- Closes the top of a palm-size quadcopter; 100,000 a year. Datum: craft's centre at the seam, z up, nose to -y, mm.
- Lower shell: diagonal arms 8 wide, joined by arcs 19.4 (front, rear) and 16.8 (sides) from the centre. Pods 14.9 across at (±35, ±35), each with an outward lug 3.5 wide, reaching 7.95 from the pod's axis, underside at -1.9. Tapping screws 1.4 x 4 rise through seats at -2.2, 36 out along each arm.
- Motors: 7 mm cans on the pod axes, tops at 7.1, noses 2.5 across. Steady and trap them. Propeller hubs start at 8.8.
- Light pipes: 1.6 mm pins 23.4, 26, 28.6 and 31.2 along each arm, 1.75 toward its forward side, on bars topping out at 1.
- Two 1.3 mm supply leads on the board (top 1.5) need clamping at y = 9.8.
- Battery door: its pins (axis y = 26, z = -9.6) lie in open-topped grooves, 1.75 wide at the pins and reaching x = ±12.8 at the seam; keep them there. The door's catches click into the same grooves, out to x = ±11.2: leave them free. The cheeks round the grooves end at x = ±14 and y = 28.5; cover them. Stop its inner face at y = 25.2.

This cover has to hold down many things at once, so each gets a feature moulded into one ABS shell with 1 mm walls. Everything draws along z; the latch loops are formed between cavity and core, so the mould needs no slides.

Each collar is bored 7.2 mm round the 7 mm can, and its roof is at 7.3, 0.2 above the can: it traps the motor but lifts off freely. The collar ends at 8.3, 0.5 below the hub.

A U-shaped loop, 0.9 mm thick, hangs outside each pod and snaps under the lug. Notches in the skirt free its legs up to 2.2 mm above the seam, which keeps the strain to about 2.3%. Bosses of 3.2 mm with 1.1 mm pilots take the screws and stand on the seats at -2.2.

Two ribs across each arm stiffen it and stop the light pipe at z = 1. Another rib squeezes the supply leads by 0.12 mm. Two legs reach down to 0.2 mm above the door's pins, and two short lips stop the door. As drawn, the legs don't leave the door's catches free: their inner faces stand at x = ±11.23, only 0.03 mm outside the catches, where moving pieces need 0.2 mm, so a catch can rub. Move these faces out by 0.3 mm, to x = ±11.53, and leave the outer faces where they are; the legs then still cover over 0.7 mm of the pins, which end at x = ±12.4.

CAD program (FreeCAD, mm):

```python
"""Upper shell."""

from math import cos, hypot, radians, sin, sqrt, tan

import FreeCAD as App
import Part
from FreeCAD import Vector

SIDES = (1, -1)
ROTOR_PITCH = 70
ARM = ROTOR_PITCH / sqrt(2)
ARM_ANGLES = (-135, -45, 45, 135)  # front right, front left, rear left, rear right, as the craft flies
ARM_HALF = 4
ARM_END = 47
NOSE_WAIST = 19.4
SIDE_WAIST = 16.8
WALL, FLOOR, RIB = 1, 1.2, 1
DRAFT = 1
RIB_DRAFT = 0.75
PLAY = 0.2  # between moulded pieces that move on each other
RIM_H, RIM_R, RIM_DRAFT = 1.4, 1.8, 3
FLANK_ANGLE = 44
DECK_H, DECK_FALL, DECK_EDGE_R = 8.5, 0.137, 1.1  # the deck is a flat cone that falls toward the pods
BAND_AT, BAND_W, BAND_PROUD = 18.7, 3, 0.3
DOME_R, DOME_H, DOME_SPHERE, DOME_EDGE_R, DOME_BLEND = 14.2, 12.1, 22, 1.7, 0.8
SKIRT_R = 7.5
BEAD_R, BEAD_H = 5.75, 4.4
COLLAR_R, COLLAR_H = 5, 8.3
NOSE_HOLE = 3
LOOP_W, LOOP_R, LOOP_T, LOOP_DROP = 6.4, 8.5, 0.9, 3.4
LOOP_ROOT, LOOP_TOP = 2.2, 3.3  # the legs are free from the skirt up to their root: 2.3% strain as they pass the lug
LUG_W = 3.5
LUG_H = 1.9
LUG_PLAY = 0.05
CLAMP_Y, CLAMP_W, CLAMP_SQUEEZE = 9.8, 4, 0.12  # a rib that holds the supply leads on the flight board
COLLAR_BORE = 7.2  # it steadies and traps the can, and lifts off freely
LAMPS = [23.4 + 2.6 * k for k in range(4)]  # along the arm
PIPE_ASIDE = 1.75
PIPE_HOLE = 1.9
BAR_T = 1
ARM_RIBS = ((LAMPS[0] + LAMPS[1]) / 2, (LAMPS[2] + LAMPS[3]) / 2)
SCREW_D = 1.4
PILOT_D = 1.1
BOSS_D = 3.2
SHELL_SCREW_AT, SHELL_SCREW_Z = 36, -3.2
CELL_WIRE_D = 1.3
PCB_T = 0.8
BOARD_Z = 0.7
BOARD_TOP = BOARD_Z + PCB_T
HINGE_Y, HINGE_Z = 26, -9.6
PIN_D = 1.5
GROOVE_W, GROOVE_X, CHEEK_X = 1.75, 12.8, 14
CHEEK_L = 5
CHEEK_TO = HINGE_Y + CHEEK_L / 2
DOOR_T = 1.6
DOOR_LIP, DOOR_LIP_X, DOOR_LIP_W = 0.85, 7.1, 1.6
ORIGIN, X, Z = Vector(0, 0, 0), Vector(1, 0, 0), Vector(0, 0, 1)


def pos(x, y, z=0):
    return App.Placement(Vector(x, y, z), App.Rotation())


def placed(shape, placement):
    return shape.transformed(placement.toMatrix())


ARMS = [App.Placement(ORIGIN, App.Rotation(Z, angle)) for angle in ARM_ANGLES]
PODS = [arm * pos(ARM, 0) for arm in ARMS]
LIT_SIDES = [-1 if abs(angle) < 90 else 1 for angle in ARM_ANGLES]
PIPE_ROWS = [arm * pos(0, side * PIPE_ASIDE) for arm, side in zip(ARMS, LIT_SIDES)]


def slope(degrees):
    return tan(radians(degrees))


def xz(*points):
    return [Vector(x, 0, z) for x, z in points]


def yz(*points):
    return [Vector(0, y, z) for y, z in points]


def round_corner(before, corner, after, radius):
    """Start, middle and end of the arc that rounds a corner between two lines."""
    a, b = (before - corner).normalize(), (after - corner).normalize()
    half = a.getAngle(b) / 2
    middle = corner + (a + b).normalize() * (radius / sin(half) - radius)
    return corner + a * (radius / tan(half)), middle, corner + b * (radius / tan(half))


def outline(points, rounds={}):
    """A closed wire with these corners. rounds: the radii of the rounded ones, by index."""
    corners = []
    for k, point in enumerate(points):
        if k in rounds:
            corners.append(round_corner(points[k - 1], point, points[(k + 1) % len(points)], rounds[k]))
        else:
            corners.append((point,))
    edges = []
    for k, corner in enumerate(corners):
        edges.append(Part.LineSegment(corners[k - 1][-1], corner[0]).toShape())
        if len(corner) == 3:
            edges.append(Part.Arc(*corner).toShape())
    return Part.Wire(edges)


def turned(wire):
    """The solid of revolution about the z axis."""
    return Part.Face(wire).revolve(ORIGIN, Z, 360)


def points_on(edge):
    """Start, middle and end of an edge."""
    first, last = edge.FirstParameter, edge.LastParameter
    return [edge.valueAt(t) for t in (first, (first + last) / 2, last)]


def waist_line(waist):
    """The edge between two arms, on the +y side: an arc that runs out into the flanks of both."""
    radius = (waist - sqrt(2) * ARM_HALF) / (sqrt(2) - 1)
    x, y, run = radius / sqrt(2), waist + radius * (1 - 1 / sqrt(2)), ARM_END - 10
    return Part.Wire([
        Part.LineSegment(Vector(-run, y + run - x, 0), Vector(-x, y, 0)).toShape(),
        Part.Arc(Vector(-x, y, 0), Vector(0, waist, 0), Vector(x, y, 0)).toShape(),
        Part.LineSegment(Vector(x, y, 0), Vector(run, y + run - x, 0)).toShape(),
    ])


def cross(blank, flank):
    """Carves the four-armed plan out of a round blank. flank: the cutter's section, its x measured outward from the seam's edge."""
    body = blank
    for turn, waist in ((0, NOSE_WAIST), (90, SIDE_WAIST), (180, NOSE_WAIST), (270, SIDE_WAIST)):
        path = waist_line(waist)
        start = App.Placement(path.OrderedVertexes[0].Point, App.Rotation(Z, 45))
        cutter = path.makePipeShell([placed(flank, start)], True, False)
        body = body.cut(cutter.rotated(ORIGIN, Z, turn))
    return min(body.Solids, key=lambda solid: solid.CenterOfMass.Length)


def flank_section(knee, lean, angle, radius, wall, reach):
    """The side of a shell: it leans in by lean up to the height knee, and turns by a radius to angle from the level."""
    corner = Vector(-knee * slope(lean), 0, knee)
    along = Vector(sin(radians(lean)), 0, -cos(radians(lean)))
    inward = Vector(-cos(radians(angle)), 0, sin(radians(angle)))
    corner = corner + (along + inward) * (wall / along.cross(inward).Length)
    start, end = corner + along * (knee + 3), corner + inward * reach
    points = [start, corner, end] + xz((end.x, end.z + 6), (2, end.z + 6), (2, start.z))
    return outline(points, {1: radius - wall})


def deck_height(radius):
    return DECK_H - DECK_FALL * radius


def upper_hull(wall=0):
    """Deck and arms of the upper shell; with wall, the same so much further in."""
    foot = -1 if wall > 0 else 0
    blank = turned(outline(xz(
        (0, foot), (ARM_END, foot), (ARM_END, deck_height(ARM_END) - wall),
        (5, deck_height(5) - wall), (0, deck_height(5) - wall),
    )))
    hull = cross(blank.rotated(ORIGIN, Z, 45), flank_section(RIM_H, RIM_DRAFT, FLANK_ANGLE, RIM_R, wall, 9.5))
    if wall <= 0:
        def on_deck(p):
            radius = hypot(p.x, p.y)
            return abs(p.z + wall - deck_height(radius)) < 0.01 and 8 < radius < ARM_END - 0.1

        def level(p):
            return abs(abs(p.x) - abs(p.y)) > 0.1

        edges = []
        for edge in hull.Edges:
            if not edge.Degenerated:
                middle = points_on(edge)[1]
                if on_deck(middle) and level(middle):
                    edges.append(edge)
        hull = hull.makeFillet(DECK_EDGE_R, edges)
    return hull


def dome(wall=0):
    sphere, radius, edge_r = DOME_SPHERE - wall, DOME_R - wall, DOME_EDGE_R - wall
    centre = Vector(0, 0, DOME_H - DOME_SPHERE)
    height = centre.z + sqrt(sphere**2 - radius**2)
    foot = 2 if wall == 0 else -1
    # The rounded edge touches the side, which leans by 2 degrees, and the sphere
    out, up = Vector(cos(radians(2)), 0, sin(radians(2))), Vector(-sin(radians(2)), 0, cos(radians(2)))
    aside = out.dot(Vector(radius, 0, height) - centre) - edge_r
    pivot = centre + out * aside + up * sqrt((sphere - edge_r)**2 - aside**2)
    radial = (pivot - centre).normalize()
    low, high = pivot + out * edge_r, pivot + radial * edge_r
    top = centre + Z * sphere
    side = Part.makePolygon([top] + xz((0, foot), (radius + (height - foot) * slope(2), foot)) + [low])
    return turned(Part.Wire(side.Edges + [
        Part.Arc(low, pivot + (out + radial).normalize() * edge_r, high).toShape(),
        Part.Arc(high, centre + (radial + Z).normalize() * sphere, top).toShape(),
    ]))


def collar():
    """The black top of a pod: skirt, bead and motor collar."""
    bead, corner, top = xz((COLLAR_R, BEAD_H), (COLLAR_R - (COLLAR_H - BEAD_H) * slope(DRAFT), COLLAR_H), (0, COLLAR_H))
    edge = round_corner(bead, corner, top, 0.7)
    skirt = xz((SKIRT_R - 0.03, 0.6), (SKIRT_R - 0.5, 2), (BEAD_R + 0.2, BEAD_H - 1))
    inside = Part.makePolygon([edge[2], top] + xz((0, 0), (SKIRT_R, 0)) + [skirt[0]])
    return turned(Part.Wire(inside.Edges + [
        Part.Arc(*skirt).toShape(),
        Part.Arc(skirt[2], Vector(BEAD_R - 0.1, 0, BEAD_H - 0.3), bead).toShape(),
        Part.LineSegment(bead, edge[0]).toShape(),
        Part.Arc(*edge).toShape(),
    ]))


LEG_INSIDE = [(LOOP_R - LOOP_T, 0), (LOOP_R - LOOP_T - 0.05, 1), (LOOP_R - LOOP_T - 0.45, LOOP_ROOT)]


def latch_loop():
    """A U that hangs from the top of the skirt at the arm's tip and takes the lug of the lower shell's pod."""
    lean = LOOP_DROP * slope(RIB_DRAFT)
    outside = [(LOOP_R - lean, -LOOP_DROP), (LOOP_R, 0), (LOOP_R - 0.05, 1.2), (LOOP_R - 0.6, LOOP_ROOT + 0.5), (BEAD_R, LOOP_TOP), (BEAD_R + 0.4, LOOP_ROOT)]
    ring = turned(outline(xz((LOOP_R - LOOP_T + lean, -LOOP_DROP), *outside, *LEG_INSIDE[::-1])))
    ring = ring.rotated(ORIGIN, Z, 180)  # keeps the seam of the ring out of the loop
    half = LOOP_W / 2
    front = outline(yz(
        (0.06 - half, -LOOP_DROP), (half - 0.06, -LOOP_DROP), (half, 0),
        (half - 0.1, LOOP_TOP), (0.1 - half, LOOP_TOP), (-half, 0),
    ), {0: 0.7, 1: 0.7})
    return ring.common(Part.Face(front).extrude(X * (2 * LOOP_R))).cut(loop_window())


def loop_window():
    half, foot = LUG_W / 2 + PLAY, -LUG_H - LUG_PLAY
    front = outline(yz(
        (-half, foot), (half, foot), (half + 0.08, LOOP_TOP + 1), (-half - 0.08, LOOP_TOP + 1),
    ), {0: 0.3, 1: 0.3})
    return Part.Face(front).extrude(X * (LOOP_R + 1))


def leg_rooms():
    """Notches in the skirt, hidden behind the legs of a loop, which leave them free to bend"""
    inner, outer = LUG_W / 2 + PLAY - 0.1, LOOP_W / 2 + 0.1
    ring = turned(outline(xz((BEAD_R - 0.5, -1), (LEG_INSIDE[0][0], -1), *LEG_INSIDE, (BEAD_R - 0.5, LOOP_ROOT))))
    block = drafted(SKIRT_R, outer - inner + 0.08, LOOP_ROOT + 2)
    return [ring.common(placed(block, pos(SKIRT_R, side * (inner + outer) / 2, -1))) for side in SIDES]


def eave():
    """Eave over the battery door"""
    sections = []
    for inset, z in ((0, 0), (FLOOR * slope(2), FLOOR)):
        x, low, high = CHEEK_X - inset, NOSE_WAIST - 0.8 + inset, CHEEK_TO - inset
        corners = [Vector(-x, low, z), Vector(x, low, z), Vector(x, high, z), Vector(-x, high, z)]
        sections.append(outline(corners, {k: 0.6 - inset for k in range(4)}))
    return Part.makeLoft(sections, True, True)


def upper_skin():
    proud = upper_hull(-BAND_PROUD)
    band = Part.makeBox(BAND_W, 26, DECK_H, Vector(BAND_AT - BAND_W / 2, -13, 0))
    bands = [placed(band, arm).common(proud) for arm in ARMS]
    skin = upper_hull().fuse(dome())

    def on_foot(p):
        return DOME_R - 0.1 < hypot(p.x, p.y) < DOME_R + 0.3 and p.z < deck_height(DOME_R) + 0.1

    edges = [
        edge for edge in skin.Edges
        if not edge.Degenerated and not isinstance(edge.Curve, Part.Line) and all(on_foot(p) for p in points_on(edge))
    ]
    skin = skin.makeFillet(DOME_BLEND, edges)
    skin = skin.fuse(bands)
    pod = collar()
    skin = skin.fuse([placed(pod, at) for at in PODS])
    return skin.fuse(eave()).removeSplitter()


def drafted(length, width, height):
    """A rib or block that stands on z = 0 and narrows toward its free end; a negative height hangs down."""
    sections = []
    for inset, z in ((0, 0), (abs(height) * slope(RIB_DRAFT), height)):
        x, y = length / 2 - inset, width / 2 - inset
        sections.append(outline([Vector(-x, -y, z), Vector(x, -y, z), Vector(x, y, z), Vector(-x, y, z)]))
    return Part.makeLoft(sections, True, True)


def boss(diameter, height):
    """A round post on z = 0 with this diameter at its free end; a negative height hangs down."""
    root, tip = diameter / 2 + abs(height) * slope(RIB_DRAFT), diameter / 2
    return Part.makeCone(root, tip, abs(height), ORIGIN, Vector(0, 0, 1 if height > 0 else -1))


def pilot(depth):
    """The hole for a tapping screw, from z = 0 downward, with its lead-in."""
    down = Vector(0, 0, -1)
    hole = Part.makeCone(PILOT_D / 2 + 2 * slope(RIB_DRAFT), PILOT_D / 2 - (depth - 2) * slope(RIB_DRAFT), depth, ORIGIN, down)
    return hole.fuse(Part.makeCone(SCREW_D / 2 + 0.05, PILOT_D / 2, 0.3, ORIGIN, down))


def collar_room():
    """The inside of a collar: a lead-in, and the bore for the top of the motor"""
    bore, roof = COLLAR_BORE / 2, COLLAR_H - WALL
    skirt = SKIRT_R - WALL
    points = xz(
        (BEAD_R - 0.6, BEAD_H - 1.5), (bore + 0.4, BEAD_H - 0.4), (bore, BEAD_H + 0.2), (bore, roof),
        (0, roof), (0, -1), (skirt + 0.05, -1), (skirt - 0.03, 0.5),
    )
    arc = Part.Arc(points[-1], Vector(skirt - 0.45, 0, 1.7), points[0])
    return turned(Part.Wire(Part.makePolygon(points).Edges + [arc.toShape()]))


def upper_room():
    room = upper_hull(WALL).fuse(dome(WALL))
    pod = collar_room()
    return room.fuse([placed(pod, at) for at in PODS])


def make_upper_shell():
    seat = SHELL_SCREW_Z + WALL
    # Ribs stiffen the arms and stop the light pipes
    rib = drafted(RIB + 0.25, 18, BAR_T - DECK_H)
    within = upper_hull(WALL / 2)
    ribs = [placed(rib, arm * pos(at, 0, DECK_H)).common(within) for arm in ARMS for at in ARM_RIBS]
    clamp = drafted(CLAMP_W, RIB + 0.45, BOARD_TOP + CELL_WIRE_D - CLAMP_SQUEEZE - DOME_H)
    clamp = placed(clamp, pos(0, CLAMP_Y, DOME_H)).common(dome(WALL / 2))

    shell = upper_skin().cut(upper_room())
    shell = shell.fuse(ribs).fuse(clamp)
    shell = shell.cut([placed(room, pod) for room in leg_rooms() for pod in PODS])
    loop = latch_loop()
    shell = shell.fuse([placed(loop, pod) for pod in PODS])
    # Screw bosses
    root = deck_height(SHELL_SCREW_AT) - WALL + 0.35
    post = boss(BOSS_D, seat - root)
    shell = shell.fuse([placed(post, arm * pos(SHELL_SCREW_AT, 0, root)) for arm in ARMS])
    hole = pilot(root - 0.5 - seat)
    upward = App.Placement(Vector(SHELL_SCREW_AT, 0, seat), App.Rotation(X, 180))
    shell = shell.cut([placed(hole, arm * upward) for arm in ARMS])
    # Legs that keep the door's pins in their grooves, and the lips that it shuts against
    leg = drafted(1.45, GROOVE_W, HINGE_Z + PIN_D / 2 + PLAY - 0.2)
    legs = [placed(leg, pos(side * (GROOVE_X - 0.85), HINGE_Y, 0.2)) for side in SIDES]
    lip = drafted(DOOR_LIP_W, WALL, -DOOR_LIP - 0.2)
    lips = [placed(lip, pos(side * DOOR_LIP_X, HINGE_Y - (DOOR_T + WALL) / 2 - 0.02, 0.2)) for side in SIDES]
    shell = shell.fuse(legs + lips).removeSplitter()
    pipe = Part.makeCylinder(PIPE_HOLE / 2, DECK_H)
    shell = shell.cut([placed(pipe, row * pos(at, 0, BAR_T)) for row in PIPE_ROWS for at in LAMPS])
    nose = Part.makeCylinder(NOSE_HOLE / 2, COLLAR_H + 1)
    return shell.cut([placed(nose, pod) for pod in PODS])


result = make_upper_shell()
Part.show(result)
```
